Behind an electronics cabinet, a hinged door must close the rear from the cable entry, 240 mm above the floor and closed behind to 373 mm, to a fixed mains panel that starts at 1,040 mm, whose sockets begin at 1,054 mm and stay in use; 60 are needed a year, for a dry corridor. From the cabinet's centreline, the hinge leaves take M4 screws at 255 mm, at heights of 297, 323, 837 and 863 mm, and seat 16.5 mm behind the posts' faces; a lock with a 16 mm bush sits 210 mm to the other side, at 645 mm. The posts' faces start 260 mm from the centreline and bevel in to 251 mm at 37 mm depth, where the mains panel's outer face lies, and no gap to that panel may exceed 5 mm; the hinge pin is at 287 mm, 20 mm behind the posts.

The door needs a flat, stiff leaf and a closed top edge. I fold it from 1.5 mm steel, 554 x 804 mm, so it laps each post by 17 mm and spans 243 to 1,047 mm in height. Flanges 15 mm deep stiffen all four edges and stop 1.5 mm short of the posts.

The top flange does a second job. It runs on to 50.5 mm, which leaves 37 + 16.5 − 50.5 = 3 mm to the mains panel. Without it, a hand could reach in over the door's edge.

This deep part tapers from 256 to 247 mm half width, to follow the posts' bevels. Its far corner swings on a radius of 537 mm about the pin, so it comes no further out than 250 mm from the centreline and clears the latch post.

Hinge holes are 5.4 mm, for clinch nuts, because the sheet is too thin to tap.

The part in CadQuery (millimetres):

```python
"""Lower door: x runs from the cabinet's centreline toward the hinges, y up from 645 mm above the floor, z out from the leaf's outer face."""

import cadquery as cq

PANEL_T = 3
CLINCH = {3: (4.2, 6.3, 1.5), 4: (5.4, 7.9, 2), 5: (6.4, 8.7, 2), 6: (8.7, 11, 4)}  # shank, body, height
BUSH_PLAY = 0.3  # of a threaded bush in its panel hole
DEPTH = 800
FRAME_T = 1.5
BEVEL = (9, 37)  # across, deep
UPRIGHT_Y = DEPTH / 2 - 40
LOCK_D = 16
DOOR_W, DOOR_DEPTH, DOOR_GAP = 554, 15, 1.5
DOOR_Y = DEPTH / 2 + DOOR_GAP + DOOR_DEPTH
DOORS = {"rear door": (1495, 568), "lower door": (645, 804)}  # middle and height
SILL_X, SILL_GAP = 247, 3  # each door's flange reaches in to the mains panel
HINGE_X = -287
HINGE_Z = {"rear door": (1255, 1640), "lower door": (310, 850)}
HINGE_LEAF_HOLES = 13
HINGE_REACH = 32
DOOR_LOCK_X = 210


def channel(plane, w, depth, t):
    """Section of a channel with its back on y = 0 and its flanges toward -y."""
    return (
        cq.Workplane(plane)
        .moveTo(w / 2, -depth)
        .lineTo(w / 2, -2 * t)
        .tangentArcPoint((-2 * t, 2 * t))
        .lineTo(-w / 2 + 2 * t, 0)
        .tangentArcPoint((-2 * t, -2 * t))
        .lineTo(-w / 2, -depth)
        .lineTo(-w / 2 + t, -depth)
        .lineTo(-w / 2 + t, -2 * t)
        .tangentArcPoint((t, t))
        .lineTo(w / 2 - 2 * t, -t)
        .tangentArcPoint((t, -t))
        .lineTo(w / 2 - t, -depth)
        .close()
    )


def tray(w, h, t, sides, ends):
    """A sheet with its outer face on z = 0 and four flanges toward -z, relieved at the corners."""
    relief = 2.5 * t
    across = channel("XZ", w, sides, t).extrude(h / 2 - relief, both=True)
    along = channel("YZ", h, ends, t).extrude(w / 2 - relief, both=True)
    return across.union(along)


def hinge_holes(name):
    return [(-HINGE_X - HINGE_REACH, z - DOORS[name][0] + s * HINGE_LEAF_HOLES) for z in HINGE_Z[name] for s in (-1, 1)]


def door_leaf(name, edge):
    """The flange at its upper edge (1) or its lower one (-1) runs on between the posts' bevels."""
    high, deep, root = DOORS[name][1], DOOR_Y - UPRIGHT_Y - PANEL_T - SILL_GAP, SILL_X + BEVEL[0]
    sill = (
        cq.Workplane("XZ", origin=(0, edge * (high - FRAME_T) / 2, 0))
        .polyline([(-SILL_X, -deep), (SILL_X, -deep), (root, -DOOR_DEPTH), (-root, -DOOR_DEPTH)])
        .close()
        .extrude(FRAME_T / 2, both=True)
    )
    return (
        tray(DOOR_W, high, FRAME_T, DOOR_DEPTH, DOOR_DEPTH)
        .union(sill)
        .faces(">Z")
        .workplane(origin=(0, 0, 0))
        .pushPoints([(-DOOR_LOCK_X, 0)])
        .hole(LOCK_D + BUSH_PLAY)
        .faces(">Z")
        .workplane(origin=(0, 0, 0))
        .pushPoints(hinge_holes(name))
        .hole(CLINCH[4][0])
    )


result = door_leaf("lower door", 1)
```
